This shell closes the lower front of a toy robot's trunk. Heights are from the waist's lower edge, widths from the middle, depths from the seam with the back shell.

- Chest shell in front: its window, measured at the seam, is 27.2 wide at height 32.4 and 47 wide from 19.7 down; its edges lean outward by 3° toward the front.
- Sensor board, 14 in front of the seam: holes at ±8.5, height 18.6. Infrared emitters at ±10.4 and a receiver between them, height 27.4; the receiver must not see the emitters directly. Microphone at height 12.2.
- Main board, 8.2 in front: holes at ±17.4, height 25.2.
- Charging board, lying flat in the back shell: 21 wide, 1.2 thick, underside at height 9.2, front edge 0.5 behind the seam. This shell stops it from sliding forward when a plug is pushed in.
- Back shell: sockets for 5 mm posts at ±16.3, height 9.8, ending 1.2 behind the seam.
- Belt: channels from ±19.5 outward, starting at height 0.17 and 2.36 high at the seam, closing forward by 0.6° a face.
- Motor leads pass down through the waist.
- Worst load: 30 N at a foot, 160 mm below.
- Screws are 2.3 x 8 tapping; 100,000 a year.

Boards, back and belt all meet here, so one ABS moulding carries the posts. It is drawn forward off a core, with 1.7 mm walls. The upper panel lies 1.85 mm behind the chest's face: one wall and 0.15 mm of play.

Each of the three upper ports continues inward as a tube, 10 mm outside and 7.6 mm inside at the board, ending 0.4 mm short of it. That blocks the direct path from emitter to receiver without touching the board.

Screw posts have 1.8 mm pilots. The two toward the back stand 1.2 mm over the seam and locate that shell.

At the waist a flange on each side, 11 mm long and 2.4 mm thick at the seam, thins forward as the channel does and is 0.04 mm thicker, so the belt wedges it tight. Its strength under the foot load, nearly 5 N·m, is still to be tested. A gap in the floor, 18 mm wide and 7 mm deep, passes the leads.

The part in CadQuery (millimetres):

```python
"""Belly. z is the height above the floor under the robot: the waist's lower edge lies at z = 161.2. y = 0 is the seam with the back shell, and the front is toward -y."""

import math
import cadquery as cq

WALL = 1.7
DRAFT, BOSS_DRAFT = 1.0, 0.6  # degrees
SHUT_OFF = 3  # degrees, on the edges of openings, where cavity and core shut on each other
CORNER_R, ROOT_R = 0.8, 0.4  # inside, where walls meet and at the root of a boss
PLAY = 0.15  # a side, where mouldings nest or turn in each other
LEAD_IN = 0.4  # on the end of each peg, pin and post
FAR = 45  # clear of any shell, measured from its seam
PILOT = 1.8
PILOT_DEPTH = 17
POST_D = 5
SPIGOT = 1.2
PEG_D, PEG_L = 2.6, 2.8  # this part has no pegs: these sizes only tell the roots of its bosses from other edges
BOARD_T = 1.2
CHEST_ROWS = [(175, 26.5, 24.5, 21, 2.8, 3.2), (183.5, 34.5, 26.6, 22.2, 2.6, 3.3), (192, 39.6, 28.2, 22.8, 2.4, 3.5), (200, 42.6, 29, 23, 2.25, 3.6),
              (209, 43.6, 28.4, 23, 2.2, 3.8), (219, 42.5, 25, 22.4, 2.3, 4), (230, 39, 17.5, 21, 2.3, 4)]
CHEST_LOW = 179.3
BELLY_PANEL = [(0, 197), (15.3, 197), (23.7, 185.5), (23.7, 177), (0, 177)]
BELLY_SUNK = WALL + PLAY
BELLY_RIM = 184.1  # the top of its side walls at the seam
WAIST_ROWS = [(158, 21.8, 21.5, 17.2, 2.4, 2.6), (167, 22.2, 22.6, 17.5, 2.4, 2.6), (176, 23, 24, 18, 2.4, 2.6), (186, 23.6, 24.6, 18.6, 2.4, 2.6)]
WAIST_LOW, WAIST_FLANGE, WAIST_FLANGE_T, WAIST_FLANGE_Y = 161.2, 3.6, 2.4, 11  # on each side; the belt's screw wedges it into a channel there
WAIST_HOLE = (9, 7)  # half sizes, for the motor leads
PORT_Z, PORT_PITCH, PORT_RING, PORT_D, PORT_FACE, LOW_PORT_Z = 188.6, 10.4, 10.8, 5.2, -30.3, 173.4
BELLY_PLATES = [([(0, 163.5), (5, 163.5), (5, 167.5), (8.4, 176), (8.2, 179), (11, 183), (0, 183)], 1.0), ([(0, 167.5), (3.6, 167.5), (5.2, 171), (5.2, 175), (4, 178), (0, 178)], 1.9)]
BELLY_RIBS = [[(5.2, 166.8), (20, 174.6), (26, 175.2)]]
BELLY_RIVETS = [(12.4, 180.3), (10.4, 174.1)]
BELLY_SCREW = (16.3, 171)
SENSOR_Y, SENSOR_SCREW = -14, (8.5, 179.8)
TUBE_GAP = 0.4  # between the tubes of the ports and the sensor board
MAIN_Y, MAIN_SCREW = -8.2, (17.4, 186.4)
CHARGE_Z, CHARGE_W, CHARGE_Y = 170.4, 21, (0.5, 15.2)


def slope(degrees):
    return math.tan(math.radians(degrees))


def oblong(u0, u1, v0, v1):
    return [(u0, v0), (u1, v0), (u1, v1), (u0, v1)]


def flipped(points):
    return [(-u, v) for u, v in reversed(points)]


def whole(half):
    """A symmetric outline from its right half."""
    return half + flipped([p for p in half if p[0]])


def pair(*outlines):
    return [*outlines, *map(flipped, outlines)]


def both_sides(places):
    return [(way * x, z) for x, z in places for way in (1, -1)]


def mitre(a, b, c, by):
    """The corner b of the path a, b, c, moved to its left."""
    normals = [((p[1] - q[1]) / math.dist(p, q), (q[0] - p[0]) / math.dist(p, q)) for p, q in ((a, b), (b, c)) if p != q]
    (u0, v0), (u1, v1) = normals[0], normals[-1]
    k = by / (1 + u0 * u1 + v0 * v1)
    return b[0] + (u0 + u1) * k, b[1] + (v0 + v1) * k


def grown(points, by):
    area = sum(p[0] * q[1] - q[0] * p[1] for p, q in zip(points, points[1:] + points[:1]))
    return [mitre(*corner, -by if area > 0 else by) for corner in zip(points[-1:] + points, points, points[1:] + points[:1])]


def stripe(path, width):
    """The outline of a band along a path."""
    bends = list(zip(path[:1] + path, path, path[1:] + path[-1:]))
    return [mitre(*bend, width / 2) for bend in bends] + [mitre(*bend, -width / 2) for bend in reversed(bends)]


def several(shapes):
    return cq.Workplane("XY").newObject(shapes)


def prism(points, start, end, draft):
    """An outline of (x, z) drawn out along y from start to end, narrowing by the draft."""
    sections = [(start, points), (end, grown(points, -abs(end - start) * slope(draft)))]
    wires = [cq.Wire.makePolygon([cq.Vector(x, y, z) for x, z in outline], close=True) for y, outline in sections]
    return cq.Solid.makeLoft(wires, True)


def rod(d, at, start, end, draft=0.0):
    """A round along y, of diameter d at start, narrowing by the draft."""
    length = abs(end - start)
    plane = cq.Plane(origin=(at[0], start, at[1]), xDir=(1, 0, 0), normal=(0, math.copysign(1, end - start), 0))
    if draft:
        solid = cq.Solid.makeCone(d / 2, d / 2 - length * slope(draft), length)
    else:
        solid = cq.Solid.makeCylinder(d / 2, length)
    return solid.moved(cq.Location(plane))


def screw_post(at, meet):
    """The boss that a screw cuts into: its end lies at meet and has a lead-in, and it grows toward its root by the draft."""
    r = POST_D / 2
    profile = [(0, -FAR), (r + (meet + FAR) * slope(BOSS_DRAFT), -FAR), (r + LEAD_IN * slope(BOSS_DRAFT), meet - LEAD_IN),
               (r - LEAD_IN * slope(30), meet), (0, meet)]
    c, s = math.cos(0.3), math.sin(0.3)
    plane = cq.Plane(origin=(at[0], 0, at[1]), xDir=(c, 0, -s), normal=(s, 0, c))
    post = cq.Workplane(plane).polyline(profile).close().revolve(360, (0, 0), (0, 1))
    return post.cut(rod(PILOT, at, meet, meet - PILOT_DEPTH, BOSS_DRAFT)).val()


def trim(points, grow):
    """A shell's outline along its pull, from the seam outward; a room (grow < 0) reaches past the seam."""
    return prism(grown(points, grow), 1 if grow < 0 else 0, -FAR, BOSS_DRAFT)


def mouth(points, depth):
    """An opening that reaches the seam. The mould shuts on its edges, so they lean; it is true to size at half its depth."""
    return prism(grown(points, (depth / 2 + 1) * slope(SHUT_OFF)), 1, -depth, SHUT_OFF)


def tapered(points):
    """An outline drawn out from the seam, true to size about where it meets a shell."""
    return prism(grown(points, 14 * slope(BOSS_DRAFT)), 0, -36, BOSS_DRAFT)


def flowing(rows, grow):
    """The front half of a smooth body, which reaches past y = 0.
    Rows: z, half width, front depth, back depth, fullness in front, fullness behind (2 is an ellipse)."""
    past = 3
    wires = []
    for k, row in enumerate(rows):
        below, above = rows[max(k - 1, 0)], rows[min(k + 1, len(rows) - 1)]
        leans = [(above[i] - below[i]) / (above[0] - below[0]) for i in (1, 2)]
        lift = -grow * leans[0] / math.hypot(1, leans[0])
        width, depth = (size + grow * math.hypot(1, lean) + lean * lift for size, lean in zip(row[1:3], leans))
        z, full = row[0] + lift, row[4]
        swell = (1 - (past / (depth + past)) ** full) ** (-1 / full)
        points = []
        for j in range(15):
            c, s = math.cos(j * math.pi / 14), math.sin(j * math.pi / 14)
            r = (abs(c) ** full + abs(s) ** full) ** (-1 / full)
            reach = r * s * (depth + past) - past
            points.append(cq.Vector(r * c * (width * swell - reach * slope(DRAFT)), -reach, z))
        wires.append(cq.Wire.assembleEdges([cq.Edge.makeSpline(points, parameters=list(range(15))), cq.Edge.makeLine(points[-1], points[0])]))
    return cq.Workplane(obj=cq.Solid.makeLoft(wires))


def rooted(room, bosses):
    """A room less its bosses, which stand along y and are rounded at their roots; their pilot holes are not."""
    places = [(boss.Center().x, boss.Center().z) for boss in bosses]

    def at_root(edge):
        centre = edge.Center()
        return (edge.geomType() not in ("LINE", "CIRCLE") and centre.y < -PEG_L and edge.Length() > math.pi * PEG_D
                and any(math.dist((centre.x, centre.z), at) < POST_D / 2 for at in places))

    return room.cut(several(bosses)).edges().filter(at_root).fillet(ROOT_R)


def waist_body(grow=0.0):
    """Its room is rounded where wall and floor meet."""
    body = flowing(WAIST_ROWS, grow).intersect(trim(oblong(-40, 40, WAIST_LOW, CHEST_LOW + 4 + 2 * max(-grow, 0)), grow))
    if grow < 0:
        body = body.faces("<Z").edges().filter(lambda edge: edge.Center().y < -1).fillet(CORNER_R)
    return body


def waist_flanges():
    """They thin away from the seam by the draft."""
    wedge = prism(oblong(-FAR, FAR, WAIST_LOW + 0.15, WAIST_LOW + 0.15 + WAIST_FLANGE_T), 0, -WAIST_FLANGE_Y, BOSS_DRAFT)
    return flowing(WAIST_ROWS, WAIST_FLANGE).intersect(wedge)


def waist_hole():
    return mouth(oblong(-WAIST_HOLE[0], WAIST_HOLE[0], WAIST_LOW - FAR, WAIST_LOW + 3), WAIST_HOLE[1])


def belly_body(grow=0.0):
    low = CHEST_LOW + WALL + 0.4 - grow
    if grow < 0:  # open at the top, under the chest
        side = BELLY_PANEL[2][0] + grow
        opening = cq.Workplane(obj=prism(oblong(-side, side, low, BELLY_PANEL[0][1]), 1, -FAR, BOSS_DRAFT)).union(
            prism(oblong(-FAR, FAR, BELLY_RIM, BELLY_RIM + FAR), 1, -FAR, SHUT_OFF))
    else:
        opening = trim(whole([(x, max(z, low)) for x, z in BELLY_PANEL]), grow)
    return waist_body(grow).union(flowing(CHEST_ROWS, grow - BELLY_SUNK).intersect(opening))


PORTS = [(k * PORT_PITCH, PORT_Z) for k in (-1, 0, 1)]


def port_mouths():
    return [rod(PORT_D + 1.8, at, PORT_FACE + 0.9, -FAR, -10) for at in PORTS] + [rod(PORT_D + 0.6, (0, LOW_PORT_Z), -23.4, -FAR, -DRAFT)]


def port_tubes():
    return [rod(PORT_D + 2.4, at, SENSOR_Y, PORT_FACE + 2.4, 1.5) for at in PORTS]


posts = [screw_post(at, y) for y, screw in ((SPIGOT, BELLY_SCREW), (SENSOR_Y, SENSOR_SCREW)) for at in both_sides([screw])]
posts += [rod(2.4, (way * (CHARGE_W / 2 - 0.4), CHARGE_Z + BOARD_T / 2), CHARGE_Y[0] - 0.1, -FAR, -BOSS_DRAFT) for way in (1, -1)]  # stops of the charging board
inside = [screw_post(at, MAIN_Y) for at in both_sides([MAIN_SCREW])]
inside += [rod(PORT_RING - 0.8, at, SENSOR_Y - TUBE_GAP, -FAR, -1.5) for at in PORTS]  # tubes against crosstalk
inside += [prism(oblong(x - 1.8, x + 1.8, CHEST_LOW + WALL + 1, z - PILOT), MAIN_Y - 0.1, -FAR, -BOSS_DRAFT) for x, z in both_sides([MAIN_SCREW])]
inside.append(prism(oblong(-PORT_PITCH, PORT_PITCH, PORT_Z - 2.8, PORT_Z + 2.8), SENSOR_Y - TUBE_GAP - 0.1, -FAR, -DRAFT))

belly = belly_body().union(waist_flanges())
for outline, height in BELLY_PLATES:
    belly = belly.union(waist_body(height).intersect(tapered(whole(outline))))
for outline in pair(*(stripe(rib, 1.8) for rib in BELLY_RIBS)):
    belly = belly.union(waist_body(0.7).intersect(tapered(outline)))
for at in both_sides(BELLY_RIVETS):
    belly = belly.union(waist_body(0.5).intersect(rod(1.6, at, -5, -FAR)))
belly = belly.union(several([rod(PORT_RING + 0.1, at, -22.5, PORT_FACE, 4) for at in PORTS]))
belly = belly.cut(rooted(belly_body(-WALL), posts).cut(several(inside)))

# the ends of the posts that stand over the seam
beyond = cq.Workplane("XY").box(2 * FAR, FAR, 250, centered=(True, False, False)).val()
belly = belly.union(several([solid for post in posts for solid in post.intersect(beyond).Solids()]))

belly = belly.cut(several(port_tubes()))
belly = belly.cut(several([rod(PORT_D, at, -20, -FAR) for at in PORTS] + [rod(1.8, (0, LOW_PORT_Z), -18, -FAR)]))
belly = belly.cut(several([*port_mouths(), waist_hole()]))

result = belly
```
